Close the underside of a small servo against splashes and keep its circuit board from dropping. Taking the middle case's lower edge as z 0, that edge measures 39.6 x 19.6 mm outside and 38 x 18 inside, with the inside corners cut at 45 degrees. At one end a rubber grommet for the lead fills a notch 7.6 mm wide in this edge, flush with it, and its flange inside the case starts at z 0.8. A silicone ring with a cord 0.55 wide and 0.8 mm high seals the joint. Four 2 mm screws with heads 3.6 mm across and 1.2 high pass at x ±17.9, y ±7.9 and pull 150 N each; nothing may snag below them. The board's underside lies at z 0, held from above near its long edges; its parts hang beneath it and solder tails reach z -0.8. There is 6 mm of room below the edge, and 200,000 covers are used each year.

It is a shallow tray, moulded in PA6-GF30 to bear the screw heads. Each head presses with 150 / 6.4 = 23.4 MPa on a flange 1.6 mm thick.

- Total depth below the joint is 3.2 mm. The floor is 1.2 mm thick, which leaves 2 mm under the board.
- The corners step up by 1.6 mm, so the 1.2 mm heads end 0.4 mm above the underside.
- An octagonal lip, 0.7 mm high, enters the middle case with 0.1 mm a side. The ring lies at its foot in a groove 0.7 wide and 0.6 deep, squeezed 25%. It passes inside the screws, so their holes stay outside the dry room.
- Six posts end 0.1 mm below the board. They trap it without holding the joint open.
- Both ends are alike, so it can't be fitted the wrong way round.

CAD program (CadQuery, mm):

```python
"""Bottom cover. Here z 0 is its underside; the joint, which is the brief's z 0, lies at z 3.2."""

import math
import cadquery as cq

CASE_L = 40
CASE_W = 20
CORNER_R = 1
LOW_SEAM_Z = 3.2
DRAFT = 0.55  # degrees
CORNER_CUT = 6  # rooms, lips and seals pass inside the screws as an octagon
OCTAGON_R = 2.4
LEAD_IN = 0.3
EASE = 0.1  # gap between posts and board, and margin in picking edges
INSIDE_R = 0.4  # inside corners of the mouldings
GROOVE_INSET = 0.4
GROOVE_DEPTH = 0.6
LIP_INSET, LIP_T, LIP_H = 1.1, 0.8, 0.7
SCREW_X, SCREW_Y = 17.9, 7.9
SCREW_HOLE_D = 2.2
SCREW_PLACES = [(i * SCREW_X, j * SCREW_Y) for i in (-1, 1) for j in (-1, 1)]
COVER_FLOOR = 1.2
STEP_EDGE_R = 0.3
COVER_EDGE_R, STEP_Z, STEP_SIZE, STEP_R, STEP_LEAN = 0.8, 1.6, 4.9, 2.8, 0.7
INNER_RIB_T = 0.9
BOARD_T = 0.8
BOARD_Z = 4
LEDGE_PITCH = 12
LEDGE_Y = 6.3


def level(z):
    return cq.Workplane("XY", origin=(0, 0, z))


def rounded_rect(length, width, radius):
    return cq.Sketch().rect(length, width).vertices().fillet(radius).reset()


def octagon(inset, z):
    """The case's outline with its corners cut off, drawn in by inset."""
    x, y, cut = CASE_L / 2 - inset, CASE_W / 2 - inset, CORNER_CUT - inset * (2 - math.sqrt(2))
    points = [(x, y - cut), (x - cut, y), (cut - x, y), (-x, y - cut), (-x, cut - y), (cut - x, -y), (x - cut, -y), (x, cut - y)]
    outline = cq.Sketch().polygon(points + points[:1]).vertices().fillet(OCTAGON_R - inset).reset()
    return level(z).placeSketch(outline)


end, side = CASE_L / 2, CASE_W / 2

# drawn at the joint and drafted down to the underside
cover = (
    cq.Workplane("YX", origin=(0, 0, LOW_SEAM_Z))
    .placeSketch(rounded_rect(CASE_W, CASE_L, CORNER_R))
    .extrude(LOW_SEAM_Z, taper=2 * DRAFT)
    .faces("<Z")
    .edges()
    .fillet(COVER_EDGE_R)
)

# corners stepped back for the screw heads, blended at the foot and rounded at the rim
step_foot = rounded_rect(2 * STEP_SIZE, 2 * STEP_SIZE, STEP_R)
step_top = rounded_rect(2 * (STEP_SIZE - STEP_LEAN), 2 * (STEP_SIZE - STEP_LEAN), STEP_R - STEP_LEAN)
step = (
    cq.Workplane("XY")
    .placeSketch(step_foot, step_top.moved(cq.Location(cq.Vector(0, 0, STEP_Z))))
    .loft(ruled=True)
)
for x in (-end, end):
    for y in (-side, side):
        cover = cover.cut(step.translate((x, y, 0)))
cover = cover.edges().filter(
    lambda e: abs(e.Center().z - STEP_Z) < EASE
    and abs(e.Center().x) < end - CORNER_R
    and abs(e.Center().y) < side - CORNER_R
).fillet(STEP_EDGE_R)
cover = cover.edges().filter(
    lambda e: abs(e.Center().x) > end - STEP_SIZE - EASE
    and abs(e.Center().y) > side - STEP_SIZE - EASE
    and e.BoundingBox().zmax < STEP_Z + EASE
).fillet(STEP_EDGE_R)

# ring groove, lip and tray
cover = (
    cover.cut(octagon(GROOVE_INSET, LOW_SEAM_Z).extrude(-GROOVE_DEPTH))
    .union(octagon(LIP_INSET, LOW_SEAM_Z - GROOVE_DEPTH).extrude(GROOVE_DEPTH + LIP_H))
    .faces(">Z")
    .edges()
    .chamfer(LEAD_IN)
)
tray = (
    octagon(LIP_INSET + LIP_T, COVER_FLOOR)
    .extrude(LOW_SEAM_Z + LIP_H - COVER_FLOOR)
    .faces("<Z")
    .edges()
    .fillet(INSIDE_R)
)
cover = cover.cut(tray)
lip_mouth = cover.faces(">Z").val().innerWires()[0]
cover = cover.newObject(lip_mouth.Edges()).chamfer(LEAD_IN)

# posts that trap the board under the ledges without keeping the seam open
inner = side - LIP_INSET - LIP_T / 2
posts = (
    level(COVER_FLOOR)
    .rarray(LEDGE_PITCH, LEDGE_Y + inner, 3, 2)
    .rect(INNER_RIB_T, inner - LEDGE_Y)
    .extrude(BOARD_Z - BOARD_T - EASE - COVER_FLOOR)
)
cover = cover.union(posts)

# screw holes
screw_holes = level(STEP_Z).pushPoints(SCREW_PLACES).circle(SCREW_HOLE_D / 2).extrude(LOW_SEAM_Z - STEP_Z)
result = cover.cut(screw_holes)
```
